A motor hub must drive a gear's cam while the cam stays free to find its own centre. Between them goes this part.
- It lies on the hub's steel flange, the datum, under a cam recess 1.6 mm deep. The recess can follow its outline within an 18 mm circle.
- Hub: 8 mm round, with two lugs along x, 13 mm over their ends and 5.99 mm wide. The lugs have 1 mm corners at their ends and 1.6 mm fillets where they meet the round.
- Cam: two driving slots along y, 4.00 mm wide, either side of the hub.
- Offset between hub and cam: up to 0.075 mm in any direction, cycling at 400 rpm.
- Torque 0.175 N m, reversing. After a 50:1 reduction, lost motion from this part may be 15 arcsec.
- Greased for life; no upkeep. 3,000 a year.

Two sliding fits at right angles pass torque without passing offset, so this is an Oldham slider. A 6.00 mm window runs on the lugs along x, and two 3.99 mm tongues run in the cam along y. Both fits have 0.01 mm of play, kept by selecting the slider. Over straight flanks of 11 and 14.4 mm that gives 2 × (0.01/11 + 0.01/14.4) / 50, or 13 arcsec.

The tongues reach 16.4 mm over their ends because a long flank turns less for the same play. The window is 13.3 mm long, which leaves 0.15 mm at each lug for the offset, and 1.15 mm of wall outside it. At 1.5 mm thick the slider keeps 0.1 mm of end play. The window's lower edge is chamfered.

Phosphor bronze runs well on greased steel. Window and tongues are milled in one set-up on a stub, so that they stand square to each other, and then it is parted off.

The model, in FreeCAD:

```python
"""Coupling slider."""

import math

import FreeCAD as App
import Part
from FreeCAD import Vector

LEAD_IN = 0.3
HUB_D = 8
LUG_L = 13
LUG_W = 6
SLIDER_L, SLIDER_W, SLIDER_T, TONGUE_L, TONGUE_W = 15.6, 8.6, 1.5, 16.4, 4
SLIDE_PLAY = 0.01  # of lugs and of tongues, with a selected slider: 13 arcsec in all at the gear's output, after the 50:1 reduction
SLIDER_CLEAR = 0.3
SMALL_CORNER = 1
BIG_CORNER = 2


def level(shape, z):
    """The flat faces at one height."""
    return [f for f in shape.Faces if isinstance(f.Surface, Part.Plane)
            and f.BoundBox.ZLength < 1e-4 and abs(f.CenterOfMass.z - z) < 1e-4]


def round_corners(shape, x, y, radius):
    """Fillet the four upright edges at (+-x, +-y)."""
    edges = []
    for e in shape.Edges:
        c = e.CenterOfMass
        if abs(abs(c.x) - x) < 1e-3 and abs(abs(c.y) - y) < 1e-3 and abs(c.z - SLIDER_T / 2) < 1e-3:
            edges.append(e)
    return shape.makeFillet(radius, edges)


def rounded_plate(length, width, corner):
    """A centred plate, as thick as the slider, with round corners."""
    plate = Part.makeBox(length, width, SLIDER_T, Vector(-length / 2, -width / 2, 0))
    return round_corners(plate, length / 2, width / 2, corner)


def barred_circle(d, length, width, corner, blend):
    """A round middle with a bar across it along x."""
    bar = rounded_plate(length, width, corner)
    outline = bar.fuse(Part.makeCylinder(d / 2, SLIDER_T)).removeSplitter()
    return round_corners(outline, math.sqrt((d / 2) ** 2 - (width / 2) ** 2), width / 2, blend)


def slider_cross(clear, tongue_w, blend):
    """The slider's outline, or that of its pocket."""
    body = rounded_plate(SLIDER_L + clear, SLIDER_W + clear, BIG_CORNER)
    tongues = rounded_plate(tongue_w, TONGUE_L + clear, SMALL_CORNER)
    cross = body.fuse(tongues).removeSplitter()
    return round_corners(cross, tongue_w / 2, (SLIDER_W + clear) / 2, blend)


def slider_window():
    return barred_circle(HUB_D + SLIDER_CLEAR, LUG_L + SLIDER_CLEAR, LUG_W, SMALL_CORNER, BIG_CORNER)


def slider_outline():
    return slider_cross(0, TONGUE_W - SLIDE_PLAY, SMALL_CORNER)


slider = slider_outline().cut(slider_window())
bottom = level(slider, 0)[0]
window_rim = [w for w in bottom.Wires if not w.isSame(bottom.OuterWire)][0]
slider = slider.makeChamfer(LEAD_IN, window_rim.Edges)

result = slider
Part.show(result)
```
